Please design the central housing of a 26 kg spraying quadcopter; 1000 a year. It joins arms, legs and electronics. Datum: where the arm axes cross, z up, nose at -y.

- Arms: four 40 mm tubes at 45°, 135°, 225° and 315°, from 84 to 166 mm out, each with vertical M4 bolts at 104 and 138, seats 52 apart. Leads pass a bush for a 32 mm hole. Each rotor lifts 150 N at 700.
- Legs, underneath at z -42: M4 at (±106.5, ±67.5), (±113.7, ±30.2), (±88.5, ±44.7); 324 N each in landing.
- Top, z 30: M3 at (±62, ±62) for a deck, (±107, ±107) for a cover.
- Inside: 84 mm square board at z -32, M3 at 35 on both axes; fuse, M3 at (0, -87.5) and (0, -131.5).
- Floor: 17 x 35 sockets at x ±57, M3 at y ±23; 20 mm holes at y ±57.
- Camera plug, 18 mm, in the nose at z 16.

Outdoors, with spray chemicals.

One piece has to hold four arms in line and carry nearly forty screw points, so I mould it in PA6-GF30. A thousand a year pays for a mould with a slide for each arm.

The arm sockets decide the shape. Each is 82 mm deep. The moment at its middle is 150 N x 575 mm = 86 N m, which presses the tube on the nylon with about 6M/L² / 40 = 2 MPa. The sockets are bored to 40.1 mm after moulding, since a deep cored hole is tapered. A tunnel with a wall of 2.5 to 3 mm surrounds each, and the tube stops on a shoulder round the 32 mm way for the leads.

Elsewhere the wall is 2.2 mm and the floor 2 mm, stiffened by ribs 1.2 mm thick at their tops. The hollow under each socket avoids a thick lump that would sink. Inside corners have a 1 mm radius. Deck, cover, board and leg screws go into melted-in inserts, as they are undone in service.

CAD program (CadQuery, mm):

```python
"""Centre body."""

import math
import cadquery as cq

X = cq.Vector(1, 0, 0)
Z = cq.Vector(0, 0, 1)
SIDES = (1, -1)
CORNERS = ((1, 1), (-1, 1), (-1, -1), (1, -1))
RIDGES, VALLEYS = 1, -1
FAR = 600
DRAFT = 1
RIB_DRAFT = 0.6
SLIP = 0.1  # play of a tube in its reamed socket
LEAD_IN = 0.5
DRILL_POINT = 118
CLEAR = {3: 3.4, 4: 4.5, 5: 5.5}
INSERT = {3: 4, 4: 6, 5: 8}  # length; the hole is 1 over the thread
ARM_ANGLES = (45, 135, 225, 315)
ARM_D = 40
PLAN = ((50, -185), (136, -99), (124, 0), (136, 99), (50, 185))
PLAN_R, BODY_R = 10, 5
NOSE_Y = PLAN[-1][1]
BODY_TOP, BODY_BOTTOM, BODY_WALL, BODY_FLOOR = 30, -42, 2.2, 2
CHIN_Z, CHIN_BACK = -12, 18
FLUTES, FLUTE_PITCH, FLUTE_T = 9, 10, 2.5
ROOT_X, ROOT_END, ROOT_STOP, ROOT_R, ROOT_WAY = 166, 80.5, 84, 23, 32
ROOT_BOLTS_X, ROOT_BOSS_D, ROOT_BOSS_Z = (104, 138), 10, 26
RIB_T, RIB_TOP, WELL = 1.2, 4, 76
NOSE_RIB_X, CROSS_RIB_Y, WAIST_RIB_Y = 24, 143, 12
BODY_COVE = 1  # the radius of inside corners
DECK_SCREW, CANOPY_SCREW = 62, 107  # on the diagonals
BOSS_D = {3: 8, 4: 10}
BOARD_Z, BOARD_SCREW = -32, 35
PORT = 57  # battery sockets on x, loom socket and grommet on y
GROMMET_HOLE = 20
QS10 = (17, 35)
QS10_SCREW = 23
FUSE_Y = -(WELL + CROSS_RIB_Y) / 2
FUSE_SCREW = 22
WINDOW_Z = 16
WINDOW_HOLE = 18
LEG_TOP, LEG_SWING = (116, 50), 11
SOCKET_SCREWS = ((-6, 19), (-6, -19), (-28, 0))


def cos(angle):
    return math.cos(math.radians(angle))


def tan(angle):
    return math.tan(math.radians(angle))


def turn(angle):
    return cq.Location((0, 0, 0), (0, 0, 1), angle)


LEGS = [cq.Location((i * LEG_TOP[0], j * LEG_TOP[1], BODY_BOTTOM)) * turn(90 - i * 90 + i * j * LEG_SWING) for i, j in CORNERS]


def bore(at, along, d, depth, mouth=0):
    """A drilled hole: depth is that of the full diameter, and the drill's point follows."""
    start = [(mouth + 2, -1), (d, (mouth - d) / 2)] if mouth else [(d, 0)]
    point = depth + d / 2 / tan(DRILL_POINT / 2)
    profile = [(0, start[0][1]), *start, (d, depth), (0, point)]
    tool = cq.Workplane("XZ").polyline([(d / 2, z) for d, z in profile]).close().revolve(360, (0, 0, 0), (0, 1, 0))
    return cq.Workplane(obj=tool.val().moved(cq.Location(cq.Plane(at, normal=along))))


def socket(at, along, tube, depth):
    """The seat of a tube, with a lead-in; the tube stops on the cone at its end."""
    return bore(at, along, tube + SLIP, depth, mouth=tube + SLIP + 2 * LEAD_IN)


def spot(place, x=0, y=0, z=0):
    return cq.Vector(*(place * cq.Location((x, y, z))).toTuple()[0])


def heading(place, way):
    return spot(place, *way.toTuple()) - spot(place)


def four(x, y):
    return [(i * x, j * y) for i, j in CORNERS]


def mirrored(half):
    return [*half, *((-x, y) for x, y in reversed(half) if x)]


def outline(points, radius=0, inset=0):
    wire = cq.Wire.makePolygon([cq.Vector(x, y, 0) for x, y in points], close=True)
    if inset:
        wire = wire.offset2D(-inset, "intersection")[0]
    flat = cq.Sketch().face(wire)
    return flat.vertices().fillet(radius).reset() if radius else flat


def peg(at, way, d, length, draft=DRAFT):
    """A round boss or cored hole that is d across at its start and widens along way."""
    return cq.Solid.makeCone(d / 2, d / 2 + length * tan(draft), length, cq.Vector(at), way)


def rib(top, z, depth, draft=RIB_DRAFT):
    """A wall whose rectangular top (length, width, x, y) lies at z, and which thickens on its way down (up, if depth is negative)."""
    length, width, x, y = top
    grow = abs(depth) * tan(draft)
    return (
        cq.Workplane("XY")
        .wedge(length + 2 * grow, abs(depth), width + 2 * grow, grow, grow, length + grow, width + grow)
        .rotate((0, 0, 0), (1, 0, 0), math.copysign(90, depth))
        .translate((x, y, z - depth / 2))
    )


def creases(body, kind=0, angle=4):
    """The edges at which two faces meet at more than that angle: all of them, or those of one kind."""
    part = body.val()
    found = []
    for edge in part.Edges():
        middle = edge.positionAt(0.5)
        normals = [face.normalAt(middle) for face in edge.ancestors(part, "Face").Faces()]
        first, last = normals[0], normals[-1]
        if math.degrees(first.getAngle(last)) <= angle:
            continue
        if kind:
            # just over one face and behind the other there is material only in a valley
            beside = middle + (first - last).normalized() * 0.01
            if part.isInside(beside) != (kind == VALLEYS):
                continue
        found.append(edge)
    return found


def insert_hole(at, way, size):
    return cq.Solid.makeCylinder((size + 1) / 2, INSERT[size] + 2, cq.Vector(at), way)


WINDOW_PLACE = cq.Location((0, -NOSE_Y + (BODY_TOP - WINDOW_Z) * tan(DRAFT), WINDOW_Z), (1, 0, 0), 90 + DRAFT)
BOARD_SCREWS = [(BOARD_SCREW, 0), (0, BOARD_SCREW), (-BOARD_SCREW, 0), (0, -BOARD_SCREW)]
FUSE_SCREWS = [(0, FUSE_Y + side * FUSE_SCREW) for side in SIDES]
LEG_SCREWS = [leg * cq.Location((x, y, 0)) for leg in LEGS for x, y in SOCKET_SCREWS]
ARM_SOCKETS = [socket(spot(turn(angle), ROOT_X), heading(turn(angle), X * -1), ARM_D, ROOT_X - ROOT_STOP) for angle in ARM_ANGLES]
BODY_HOLES = [*ARM_SOCKETS, bore(spot(WINDOW_PLACE), heading(WINDOW_PLACE, Z * -1), WINDOW_HOLE, BODY_WALL + 1)]


def body_hull(wall=0, floor=0):
    """The body's outside, or with wall and floor the room in it. Nose and tail are undercut by a chin."""
    chin = [(NOSE_Y - CHIN_BACK * 2, 2 * BODY_BOTTOM - CHIN_Z), (NOSE_Y + CHIN_BACK * 2, 3 * CHIN_Z - 2 * BODY_BOTTOM)]
    hull = (
        cq.Workplane(cq.Plane((0, 0, BODY_TOP), (1, 0, 0), (0, 0, -1)))
        .placeSketch(outline(mirrored(PLAN), PLAN_R - wall, wall))
        .extrude(BODY_TOP - BODY_BOTTOM - floor, taper=DRAFT)
        .intersect(cq.Workplane("YZ").placeSketch(outline(mirrored(chin), 0, wall)).extrude(FAR, both=True))
    )
    edges = [edge for edge in creases(hull) if edge.positionAt(0.5).z < 0]
    return hull.newObject(edges).fillet(BODY_R - wall)


def root_housing():
    """The tunnel over one arm's socket, with the bosses for bolts, deck and canopy"""
    foot = ROOT_R - BODY_BOTTOM * tan(DRAFT)
    housing = (
        cq.Workplane("YZ")
        .moveTo(foot, BODY_BOTTOM)
        .lineTo(ROOT_R, 0)
        .threePointArc((0, ROOT_R), (-ROOT_R, 0))
        .lineTo(-foot, BODY_BOTTOM)
        .close()
        .extrude(ROOT_X)
        .intersect(rib((2 * (ROOT_X - ROOT_END), 4 * ROOT_R, ROOT_X, 0), ROOT_R + 1, FAR / 4, DRAFT))
    )
    for x in ROOT_BOLTS_X:
        housing = housing.union(peg((x, 0, ROOT_BOSS_Z), Z * -1, ROOT_BOSS_D, 6))
    for corner in (DECK_SCREW, CANOPY_SCREW):
        housing = housing.union(peg((corner / cos(45), 0, BODY_TOP), Z * -1, BOSS_D[3], 10))
    return housing


def root_pocket():
    """The ribbed hollow under one arm's socket"""
    start, end = ROOT_END + 2, ROOT_X - 4
    pocket = rib((end - start, 2 * (ROOT_R - BODY_WALL) - 0.6, (start + end) / 2, 0), 0, -BODY_BOTTOM + 1, DRAFT)
    pocket = pocket.cut(cq.Workplane("XY").cylinder(FAR, ROOT_R - 0.5).rotate((0, 0, 0), (0, 1, 0), 90))
    for x in ROOT_BOLTS_X:
        pocket = pocket.cut(peg((x, 0, -ROOT_BOSS_Z), Z, ROOT_BOSS_D, 6))
    pocket = pocket.cut(rib((2, 4 * ROOT_R, sum(ROOT_BOLTS_X) / 2, 0), BODY_BOTTOM + 2, BODY_BOTTOM))
    edges = [edge for edge in creases(pocket, RIDGES) if edge.positionAt(0.5).z > BODY_BOTTOM]
    return pocket.newObject(edges).fillet(BODY_COVE)


def body_room():
    """The room in the body, less its ribs, housings and bosses"""
    housing, depth = root_housing(), RIB_TOP - BODY_BOTTOM
    room = body_hull(BODY_WALL, BODY_FLOOR)
    for side in SIDES:
        room = room.cut(rib((2 * WELL, RIB_T, 0, side * WELL), RIB_TOP, depth))
        room = room.cut(rib((RIB_T, 2 * WELL, side * WELL, 0), RIB_TOP, depth))
        room = room.cut(rib((2 * NOSE_Y, RIB_T, 0, side * CROSS_RIB_Y), RIB_TOP, depth))
    for x, y in four(1.5 * WELL, WAIST_RIB_Y):
        room = room.cut(rib((WELL, RIB_T, x, y), RIB_TOP, depth))
    for x, y in four(NOSE_RIB_X, (NOSE_Y + WELL) / 2):
        room = room.cut(rib((RIB_T, NOSE_Y - WELL, x, y), RIB_TOP, depth))
    for angle in ARM_ANGLES:
        room = room.cut(housing.rotate((0, 0, 0), (0, 0, 1), angle))
    for x, y in BOARD_SCREWS:
        room = room.cut(peg((x, y, BOARD_Z), Z * -1, BOSS_D[3], 8))
    for screw in LEG_SCREWS:
        room = room.cut(peg(spot(screw, z=INSERT[4] + 4), Z * -1, BOSS_D[4], 8))
    edges = [edge for edge in creases(room, RIDGES, 20) if edge.positionAt(0.5).z < BODY_TOP - BODY_COVE]
    return room.newObject(edges).fillet(BODY_COVE)


def body_cores():
    """The cored holes for screws, inserts, cables and the ways into the arms"""
    cores = []
    for angle in ARM_ANGLES:
        arm = turn(angle)
        cores.append(peg(spot(arm, ROOT_END - 2), heading(arm, X), ROOT_WAY, ROOT_STOP - ROOT_END + 2))
        for x in ROOT_BOLTS_X:
            for side in SIDES:
                cores.append(peg(spot(arm, x, 0, side * (ROOT_BOSS_Z - 8)), Z * side, CLEAR[4], 8))
    for x, y in four(DECK_SCREW, DECK_SCREW) + four(CANOPY_SCREW, CANOPY_SCREW):
        cores.append(insert_hole((x, y, BODY_TOP), Z * -1, 3))
    for x, y in BOARD_SCREWS:
        cores.append(insert_hole((x, y, BOARD_Z), Z * -1, 3))
    for screw in LEG_SCREWS:
        cores.append(insert_hole(spot(screw), Z, 4))
    for side in SIDES:
        cores.append(peg((0, side * PORT, BODY_BOTTOM), Z, GROMMET_HOLE + SLIP, BODY_FLOOR))
    for x, y in four(PORT, QS10_SCREW) + FUSE_SCREWS:
        cores.append(peg((x, y, BODY_BOTTOM), Z, CLEAR[3], BODY_FLOOR))
    return cq.Compound.makeCompound(cores)


body = body_hull()
for side in SIDES:
    for k in range(FLUTES):
        flute = (FLUTE_T, CHIN_BACK, (k - FLUTES // 2) * FLUTE_PITCH, side * (NOSE_Y - 3 - CHIN_BACK / 2))
        body = body.union(rib(flute, BODY_BOTTOM + 8, BODY_BOTTOM - CHIN_Z, DRAFT))
body = body.newObject(creases(body, VALLEYS, 20)).fillet(BODY_COVE)
body = body.cut(body_room())

pocket = root_pocket()
for angle in ARM_ANGLES:
    body = body.cut(pocket.rotate((0, 0, 0), (0, 0, 1), angle))
body = body.cut(body_cores())

port = cq.Sketch().rect(QS10[0] + 0.6, QS10[1] + 0.6).vertices().fillet(1).reset()
for side in SIDES:
    body = body.cut(
        cq.Workplane("XY", origin=(side * PORT, 0, BODY_BOTTOM)).placeSketch(port).extrude(BODY_FLOOR, taper=-DRAFT)
    )

for hole in BODY_HOLES:
    body = body.cut(hole)

result = body
```
